- Roof of a small quadcopter's body, and the seat for its battery.
- Datum: centre of the four motors; x across, y aft.
- It rests on eight pillars of equal top height: M2 threads at (±16, −47) and (±10, 65), M3 threads at (±14, ±22.8).
- Two soft camera mounts reach up into it with tabs of 2.0 × 4.4 mm, 2 mm long, at (±10.75, −37.9).
- The battery weighs 1.1 N, lies flat over the four middle pillars and is strapped down. Nothing hard may stand proud beneath it.
- Propeller circles of 31.75 mm radius are centred at (±53.6, ±35.9); keep 3 mm clear in plan.
- Low mass matters. It is taken off and refitted often, indoors.
- 500 a year.

The battery decides the top face: flat, with the four M3 screws countersunk. The sinks are 6.5 mm across for 6 mm heads, which puts the heads 0.05 mm below the surface. The M2 screws at nose and tail lie beyond the battery, so they keep ordinary heads and plain holes with a lead-in.

At 2 mm thick the plate can hold a countersink 1.65 mm deep. Phenolic laminate is strong enough. Between the middle pillars, the two edge strips of 3.7 mm alone would carry the battery at 1.1 × 45.6/4 / (7.4 × 2²/6) = 2.5 MPa. That leaves room for a lattice of windows, which saves weight.

The outline draws in to 25 mm between the middle pillars, where a strap can go round. Two slots of 2.2 × 4.6 mm, with corner reliefs, take the camera mounts' tabs.

Routing suits a flat part with this many openings, and needs no tool of its own.

The part in CadQuery (millimetres):

```python
"""Top plate."""

import cadquery as cq

PLATE = 2.0
EDGE_CHAMFER = 0.3              # round the plate's outline, on both faces
M2_CLEAR = 2.1
M3_CLEAR = 3.2
FLUSH_HEAD, FLUSH_RIM = 6.0, 0.2    # head of a DIN 7991 M3 screw, and its straight rim
FLUSH_UNDER = 0.05              # the heads lie this far under the battery's seat
SINK_D = FLUSH_HEAD + 2 * (FLUSH_RIM + FLUSH_UNDER)
LEAD_IN = 0.3
NOSE_POST = (16, -47)
MIDDLE_POST = (14, 22.8)
TAIL_POST = (10, 65)
CAMERA_GAP = 19.5               # grips a 20 mm HD camera, which hangs by its upper M2 side holes
TAB_Y, TAB_LONG, TAB_THICK = -37.9, 4.6, 2.2
TAB_PLAY = 0.2
TAB_RELIEF = 1.1                # corner reliefs of the tab slots


def both_sides(half):
    """The corners of an outline that is symmetric about x = 0, from those of its +x half."""
    return half + [(-x, y, r) for x, y, r in reversed(half) if x]


def pair(at):
    return [(side * at[0], at[1]) for side in (1, -1)]


def four(at):
    return pair(at) + pair((at[0], -at[1]))


TAB_SLOTS = pair(((CAMERA_GAP + TAB_THICK - TAB_PLAY) / 2, TAB_Y))
TOP_EDGE = both_sides([(7.6, -41.2, 13), (13.9, -50.3, 3), (19.8, -49.9, 2.8), (16.3, -38, 28), (16.1, -29, 14), (18.8, -22.6, 6.5), (12.2, -11.8, 18),
                       (12.2, 11.6, 18), (19.2, 22.8, 6.5), (11.7, 35, 18), (11.7, 57.5, 30), (13.4, 67.2, 2.3), (7.4, 68.4, 1.8), (5.2, 60.7, 3)])
LATTICE_Y, LATTICE_PITCH = 10.5, 21.1
LATTICE_DIAMOND = [(-2.9, 8.2, 1.6), (-4.5, -1.3, 2.5), (2.9, -8.2, 1.6), (4.5, 1.3, 2.5)]
LATTICE_END = [(2.9, -8.2, 1.6), (4.8, 4.4, 1.7), (-4.9, 4.4, 2), (-4.1, -1.3, 2.5)]
LATTICE_SIDE, LATTICE_SIDE_Y = [(-1.6, 0, 1.7), (-8.2, 6.5, 1.6), (-8.9, 0, 25), (-8.2, -6.5, 1.6)], 12.7


def rounded(corners):
    """A face inside straight lines, with a radius at each corner."""
    points = [c[:2] for c in corners]
    face = cq.Sketch().polygon(points + points[:1])
    for x, y, r in corners:
        face = face.reset().vertices(cq.selectors.NearestToPointSelector((x, y, 0))).fillet(r)
    return face.reset()


def tab_slot():
    return (
        cq.Workplane()
        .rect(TAB_THICK, TAB_LONG)
        .extrude(PLATE)
        .rarray(1, TAB_LONG - TAB_RELIEF, 1, 2)
        .slot2D(TAB_THICK + TAB_RELIEF, TAB_RELIEF)
        .extrude(PLATE)
    )


def led_in_hole(at, d):
    """A hole with a chamfer at the mouth that its screw or nut comes in by"""
    return at.cskHole(d, d + 2 * LEAD_IN, 90)


plate = (
    cq.Workplane(obj=rounded(TOP_EDGE).wires().val())
    .toPending()
    .offset2D(EDGE_CHAMFER)
    .extrude(PLATE)
    .faces("|Z")
    .edges()
    .chamfer(EDGE_CHAMFER)
)

diamonds = (
    cq.Workplane()
    .rarray(1, LATTICE_PITCH, 1, 3)
    .placeSketch(rounded(LATTICE_DIAMOND))
    .extrude(PLATE)
)
end = (
    cq.Workplane()
    .pushPoints([(0, 2 * LATTICE_PITCH)])
    .placeSketch(rounded(LATTICE_END))
    .extrude(PLATE)
)
sides = (
    cq.Workplane()
    .pushPoints([(0, LATTICE_SIDE_Y + k * LATTICE_PITCH) for k in range(-2, 2)])
    .placeSketch(rounded(LATTICE_SIDE))
    .extrude(PLATE)
)
plate = plate.cut(diamonds.translate((0, LATTICE_Y, 0)))
for windows in (end, sides):
    for angle in (0, 180):
        plate = plate.cut(windows.rotate((0, 0, 0), (0, 0, 1), angle).translate((0, LATTICE_Y, 0)))

for x, y in TAB_SLOTS:
    plate = plate.cut(tab_slot().translate((x, y, 0)))

plate = led_in_hole(
    plate.faces(">Z").workplane(origin=(0, 0, 0)).pushPoints(pair(NOSE_POST) + pair(TAIL_POST)),
    M2_CLEAR,
)
plate = (
    plate.faces(">Z")
    .workplane(origin=(0, 0, 0))
    .pushPoints(four(MIDDLE_POST))
    .cskHole(M3_CLEAR, SINK_D, 90)
)

result = plate
```
